A pale mid-engined toy car needs its bonnet, roof and tail deck in one skin, which must also hold the hinged side and tail panels open at 90°.

Datum: the flat joint face, X rearward from mid-wheelbase. The panels hinge in that face: sides at Y ±14.6, their knuckles at X −17.9 to −6.7 and 17.5 to 28.9; tail at X 36.3. Each has a cam at least 2.4 mm wide (sides X 21.6, tail Y 3.3), 1.7 mm from the axis when shut, 2.2 at its crest and 2.1 at 90°. A side's weight makes 0.12 N mm.

A red deck is fixed on, with 1.6 × 1.2 mm pegs at X −24.2 and 29, Y ±7.4. Beside each cam its joint face is cut back 0.4 mm, from 1.9 to 4.65 mm off the hinge axis, so that a spring there can move and stays clear of the solvent. This room runs from 1.8 mm on one side of the cam's middle to 8.8 mm on the other, the long way rearward at the sides and toward −Y at the tail. Between the two lie 1.5 mm pins, up to 16.5 mm long, at X −32 and 36.3, carrying tongues 9.6 mm wide. Height available: 9.4 mm. Yearly 200,000, in straight-opening moulds.

Separate springs would mean three more small parts to fit, so the detents are slit from the skin's own wall. Blades on the mould core can cut them, since they stand in the direction of draw.

Each finger is about 1.05 mm thick and runs 8.5 mm from its pad to its root. The cam's crest bends it 0.5 mm: strain is 3 × 1.05 × 0.5 / (2 × 8.5²) = 1.1%, which ABS bears briefly. With the panel shut the pad only reaches the 1.7 mm flat, so the finger rests unloaded and does not creep. At 90° it drops 0.1 mm onto the other flat and holds the panel there; I expect about 1 N mm.

The rest is a hollow injection-moulded shell with a 1.5 mm wall. Bosses of 3.4 mm take the pegs. Notches 10.0 mm wide clear the tongues, and gutters 0.3 mm deep beside them keep the bonding solvent off the hinges.

The part in build123d (millimetres):

```python
"""Pale deck."""

import math
from build123d import *

NOSE_X = -32
TAIL_X = 36.3
SIDE_Y = 14.6
BORE = 1.7
END_PLAY, LEAD_IN = 0.2, 0.3
CROSS_PIN_L, CROSS_PIN_OVER = 16, 0.5  # ISO 2338 lets the pin be so much longer
PEG_L = 1.2
SOCKET_D = 1.8
BOSS_D = 3.4
WALL, DRAFT, SHUT_OFF = 1.5, 2, 4
EDGE_R, SEAM_W, SEAM_DEPTH = 0.3, 0.35, 0.2
GUTTER_W = 0.6
GUTTER_DEPTH = 0.3
TALL = 12  # blanks and cutters clear every skin
HALF = 12.4
PALE_DECK = (  # a mid-engined body with a ducktail
    (-32.6, 2.0, 12.2, 0.9, 10.6, 1.2, -0.1, 6.5, 1.2, 1.3),
    (-31.5, 1.9, 12.3, 1.2, 10.6, 1.6, -0.1, 6.5, 1.7, 1.8),
    (-28.5, 1.8, HALF, 1.7, 10.6, 2.5, -0.1, 6.5, 2.2, 2.4),
    (-24.0, 2.0, HALF, 2.0, 10.6, 3.1, -0.1, 6.5, 2.6, 2.9),
    (-19.0, 3.0, HALF, 1.9, 10.9, 2.8, 0.0, 8.0, 2.7, 3.0),
    (-16.5, 4.0, HALF, 1.8, 11.3, 2.5, 0.2, 9.2, 2.8, 3.1),
    (-11.0, 3.0, HALF, 1.8, 11.5, 2.3, 0.7, 9.0, 5.9, 6.6),
    (-4.0, 1.2, HALF, 1.8, 11.5, 2.3, 0.8, 7.9, 8.4, 9.2),
    (4.0, 0.0, HALF, 1.8, 11.5, 2.3, 0.8, 7.5, 8.8, 9.45),
    (11.0, -0.5, HALF, 2.0, 11.3, 2.8, 0.5, 7.2, 7.4, 8.0),
    (19.0, -1.0, HALF, 2.3, 10.8, 3.6, 0.1, 6.8, 5.1, 5.6),
    (27.0, -1.5, HALF, 2.2, 10.8, 3.3, 0.0, 6.8, 3.4, 3.7),
    (32.5, -1.8, HALF, 1.9, 10.8, 2.6, 0.0, 6.8, 2.8, 3.0),
    (36.0, -1.9, HALF, 2.3, 10.8, 3.0, 0.0, 6.8, 3.5, 3.7),
    (37.0, -1.9, HALF, 2.3, 10.8, 3.0, 0.0, 6.8, 3.5, 3.7),
)
TONGUE, NOTCH_DEPTH, NOTCH_LEAN = 9.6, 2.45, 5  # the tongues of nose and tail; their notches reach so far past the pin
DECK_ROOM = ((-27.1, 6.5), (-30, 6.5), (-30, 10.6), (35.4, 10.8), (35.4, 9.3), (32.2, 9.3))
DECK_PEGS = ((-24.2, 7.4), (-24.2, -7.4), (29, 7.4), (29, -7.4))
GLASS_DEPTH, SIDE_GLASS_DEPTH, RECESS = 0.15, 0.9, 0.3
PALE_WINDSCREEN = ((-19.4, 0), (-15.4, 9.4), (-10, 7.9), (-4.6, 6.6), (-5.4, 0))
PALE_SIDE_WINDOW = ((-13.6, 11.6), (-9, 9.5), (-4, 8.6), (3, 8.1), (12, 9))
PALE_WINDOW_SILL = ((-15, 2.9), (-3, 3), (5, 3.6), (13, 6.6))
LOUVRES, LOUVRE_X, LOUVRE_PITCH, LOUVRE = 5, 17, 3.2, (2, 10)
KNUCKLE_R = 1.9
SCALLOP, SCALLOP_DRAFT = 2.5, 3  # room in the deck, from the hinge axis
FRONT_KNUCKLE, REAR_KNUCKLE = (-17.9, -6.7), (17.5, 28.9)
DETENTS = {"side": (21.6, -SIDE_Y, 0), "tail": (TAIL_X, -3.3, 90)}  # x, y, turn of the pad's place on the hinge axis
CAM_REST = 1.7
PAD_W, PAD_R = 1.5, 0.2  # the pad's rounded edge lies on the joint face
PAD = ((CAM_REST, -PAD_R), (2.9, -PAD_R), (2.9, 2.1), (2.7, 2.1), (CAM_REST, 1.2))  # from the axis, height
SPRING_L, SPRING_TIP, SPRING_BACK = 8.5, 0.9, 3.55  # the finger's root and tip from the pad; its back from the axis
SPRING_SLIT, SPRING_GAP, SLIT_DRAFT = 1.1, 0.9, 3  # room behind the finger and at its tip


def spline(poles):
    return Edge.make_bspline(poles, [0] * 3 + list(range(len(poles) - 2)) + [len(poles) - 3] * 3, 3)


def skirted(line, way):
    """A line of control points with both ends turned down through the joint face, with draft."""
    def turned_down(p, out):
        foot = Vector(p.X, p.Y, min(p.Z, 0))
        return [p - out * (max(p.Z, 0) * math.tan(math.radians(3))), foot - Vector(0, 0, 0.6), foot - Vector(0, 0, 2.6) + out * 0.2]
    return turned_down(line[0], -way)[::-1] + line[1:-1] + turned_down(line[-1], way)


def skin(net, wall=0, narrow=1):
    """A smooth loft over the joint face, steered by a net of points. With wall and narrow: the ceiling of the room inside it."""
    rows = [skirted([Vector(x, y * narrow, z - wall) for x, y, z in row], Vector(0, 1, 0)) for row in net]
    rails = [skirted(list(rail), Vector(1, 0, 0)) for rail in zip(*rows)]
    for _ in range(2):
        rails = [[r[0], *(p for a, b, c in zip(r, r[1:], r[2:]) for p in ((a + b) / 2, (a + b * 6 + c) / 8)), (r[-2] + r[-1]) / 2, r[-1]] for r in rails]
    return Shell.make_loft([Wire([spline(list(row))]) for row in zip(*rails)]).face()


def parted(blanks, surface, lift=0):
    """What of some tall blanks lies under a surface, and what lies over it."""
    parts = Compound(blanks).split(surface.moved(Location((0, 0, lift))), Keep.ALL).solids()
    tall = [max(v.Z for v in s.vertices()) > TALL - 0.1 for s in parts]
    return [s for s, t in zip(parts, tall) if not t], [s for s, t in zip(parts, tall) if t]


def rounded(solid, radius):
    """Rounds the edges where cuts break into the sculpted face."""
    face = solid.faces().filter_by(GeomType.BSPLINE).sort_by(SortBy.AREA)[-1]
    return solid.fillet(radius, face.edges().filter_by(lambda edge: (edge @ 0.5).Z > 0.01))


def sculpted(surface, cuts):
    """The body between the joint face and a surface, less its cut-outs."""
    blank = Solid.make_box(120, 80, TALL, Plane((-60, -40, 0))).cut(*cuts)
    return rounded(parted([blank], surface)[0][0], EDGE_R)


def across(half):
    return [(x, -y, z) for x, y, z in half[:-1]] + half[::-1]


def deck_net(rows):
    net = []
    for x, bow, half, edge, crest, crest_z, step, eave, eave_z, crown in rows:
        foot, foot_z = crest - 0.4, crest_z + step
        section = [(half, edge), ((half + crest) / 2, (edge + crest_z) / 2 + 0.2), (crest, crest_z), (foot, foot_z),
                   ((foot + eave) / 2, foot_z + 0.55 * (eave_z - foot_z)), (eave, eave_z), (eave - 1.3, (eave_z + crown) / 2), (0.4 * eave, crown), (0, crown)]
        net.append(across([(x - bow * (1 - (y / half) ** 2.4), y, z) for y, z in section]))
    return net


def facing_up(face):
    return face if face.normal_at().Z > 0 else -face


def polygon(points, radius=0):
    face = facing_up(Face(Wire.make_polygon(points)))
    return face.fillet_2d(radius, face.vertices()) if radius else face


def oblong(x0, x1, y0, y1):
    return polygon([(x0, y0), (x1, y0), (x1, y1), (x0, y1)])


def arcs(points, radius):
    """A closed outline of arcs: corner, point on the arc, corner, and so on."""
    ring = [*points, points[0]]
    face = facing_up(Face(Wire([Edge.make_three_point_arc(*ring[k:k + 3]) for k in range(0, len(points), 2)])))
    return face.fillet_2d(radius, face.vertices())


def flipped(points):
    return [(x, -y) for x, y in reversed(points)]


def pane(half, grow=0):
    """A window across the centre line, from its half outline."""
    front, rear = min(x for x, _ in half), max(x for x, _ in half)
    half = [(x + grow * (2 * x - front - rear) / (rear - front), y + grow * (y > 0)) for x, y in half]
    return arcs([*half[1:], *flipped(half[1:-1]), half[0]], 0.7 + grow)


def bounded(curve, level):
    """The area between a curve and the line y = level."""
    first, last = curve[0], curve[-1]
    return facing_up(Face(Wire([Edge.make_spline(list(curve)), *Wire.make_polygon([last, (last[0], level), (first[0], level), first], close=False).edges()])))


def pair(face):
    return [face, facing_up(face.mirror(Plane.XZ))]


def prism(face, high=TALL, angle=0, low=-1):
    """An outline drawn out along Z; from the joint face up it narrows by the angle."""
    solid = Solid.extrude(face.moved(Location((0, 0, low))), (0, 0, high - low))
    return solid.draft([f for f in solid.faces() if abs(f.normal_at().Z) < 0.01], Plane.XY, angle) if angle else solid


def sunk(surface, faces, depth):
    """What recesses of even depth take from a sculpted body."""
    return parted([prism(face) for face in faces], surface, -depth)[1]


def room(ceiling, half_plan, posts=()):
    """The hollow of a shell, open to the joint face, with posts left standing in it."""
    walls = prism(polygon([*half_plan, *flipped(half_plan)], 0.4), angle=1, low=0)
    return parted((walls.cut(*posts) if posts else walls).solids(), ceiling)[0]


def post(x, y, diameter):
    return Solid.make_cylinder(diameter / 2, 14, Plane((x, y, -1)))


def sockets(places, depth=PEG_L + 0.2):
    return [Solid.make_cylinder(SOCKET_D / 2, depth, Plane((x, y, 0))) for x, y in places]


def seat(x, diameter, length):
    """Room for a pin across the joint face."""
    return Solid.make_cylinder(diameter / 2, length, Plane((x, -length / 2, 0), x_dir=(0, 0, -1), z_dir=(0, 1, 0)))


def deck_seats():
    return [seat(x, BORE, CROSS_PIN_L + CROSS_PIN_OVER + 2 * END_PLAY) for x in (NOSE_X, TAIL_X)]


def at_detents(shape, pale=True):
    """A shape at each detent: X runs from the pad to the finger's root, Y from the hinge axis into the deck. The pale shell lies turned over."""
    side, tail = (shape.moved(Location((x, y, 0), turn)) for x, y, turn in DETENTS.values())
    return [side, side.mirror(Plane.XZ), tail.mirror(Plane.XZ) if pale else tail]


def spring_slits():
    return at_detents(prism(oblong(-SPRING_TIP - SPRING_GAP - 0.4, SPRING_L, SPRING_BACK, SPRING_BACK + SPRING_SLIT), 5, SLIT_DRAFT, low=0))


def spring_gaps():
    return at_detents(prism(oblong(-SPRING_TIP - SPRING_GAP, -SPRING_TIP, KNUCKLE_R, SPRING_BACK + SPRING_SLIT / 2), 5, -DRAFT))


def spring_pads():
    with BuildPart() as pad:
        with BuildSketch(Plane.YZ) as section:
            add(polygon(PAD))
            fillet(section.vertices().group_by(Axis.X)[0], PAD_R)
        extrude(amount=PAD_W / 2, both=True)
    return at_detents(pad.part)


def gutters():
    """Rebates along the notches, which stop the solvent short of the tongues. The tail's finger takes the place of one."""
    edge = TONGUE / 2 + END_PLAY + GUTTER_W
    faces = [oblong(NOSE_X - 4, NOSE_X + NOTCH_DEPTH + GUTTER_W, -edge, edge), *pair(oblong(TAIL_X - NOTCH_DEPTH + LEAD_IN, TAIL_X + 4, TONGUE / 2 - 0.3, edge))]
    return [prism(face, GUTTER_DEPTH, SHUT_OFF, low=0) for face in faces]


def deck_blank(outside, rows, post_d):
    """The hollow shell with the notches and pin seats for nose and tail, and the scallops that the sides' knuckles swing in."""
    edge, lean = TONGUE / 2 + END_PLAY, math.tan(math.radians(NOTCH_LEAN))
    notches = [prism(polygon([(x - 6, -edge), (x + 6, -edge), (x + 6, edge), (x - 6, edge)]), 6, -DRAFT)
               .split(Plane((x + way * NOTCH_DEPTH, 0, 0), z_dir=(way, 0, -lean)), Keep.BOTTOM) for x, way in ((NOSE_X, 1), (TAIL_X, -1))]
    bays = [polygon([(start - END_PLAY, SIDE_Y - SCALLOP), (end + END_PLAY, SIDE_Y - SCALLOP), (end + 1, SIDE_Y - 1), (start - 1, SIDE_Y - 1)], 0.7)
            for start, end in (FRONT_KNUCKLE, REAR_KNUCKLE)]
    scallops = [prism(face, 4, -SCALLOP_DRAFT) for bay in bays for face in pair(bay)]
    with BuildPart() as shell:
        add(sculpted(outside, notches + scallops))
        add(room(skin(deck_net(rows), WALL, 0.91), DECK_ROOM, [post(x, y, post_d) for x, y in DECK_PEGS]), mode=Mode.SUBTRACT)
        add(deck_seats(), mode=Mode.SUBTRACT)
    return shell.part


def glazing(outside, panes, side_window, sill):
    """Sunk panes, each with its seal line round it, and the side windows, which lie behind their sills."""
    seals = [pane(half, SEAM_W / 2) - pane(half, -SEAM_W / 2) for half in panes]
    under_sill = Solid.extrude(Plane.XZ.offset(SIDE_Y) * bounded(sill, -2), (0, 2 * SIDE_Y, 0))
    sides = parted([prism(face) - under_sill for face in pair(bounded(side_window, HALF))], outside, -SIDE_GLASS_DEPTH)[1]
    return [sunk(outside, seals, GLASS_DEPTH + SEAM_DEPTH), sunk(outside, [pane(half) for half in panes], GLASS_DEPTH), sides]


outside = skin(deck_net(PALE_DECK))
with BuildSketch() as louvres:
    with Locations((LOUVRE_X, 0)), GridLocations(LOUVRE_PITCH, 0, LOUVRES, 1):
        RectangleRounded(*LOUVRE, 0.5)
with BuildPart() as deck:
    add(deck_blank(outside, PALE_DECK, BOSS_D))
    for cutters in glazing(outside, [PALE_WINDSCREEN], PALE_SIDE_WINDOW, PALE_WINDOW_SILL):
        add(cutters, mode=Mode.SUBTRACT)
    add(sunk(outside, louvres.faces(), RECESS), mode=Mode.SUBTRACT)
    add(sockets(DECK_PEGS), mode=Mode.SUBTRACT)
    for cutters in (spring_slits(), spring_gaps(), gutters()):
        add(cutters, mode=Mode.SUBTRACT)
    add(spring_pads())

result = deck.part
```
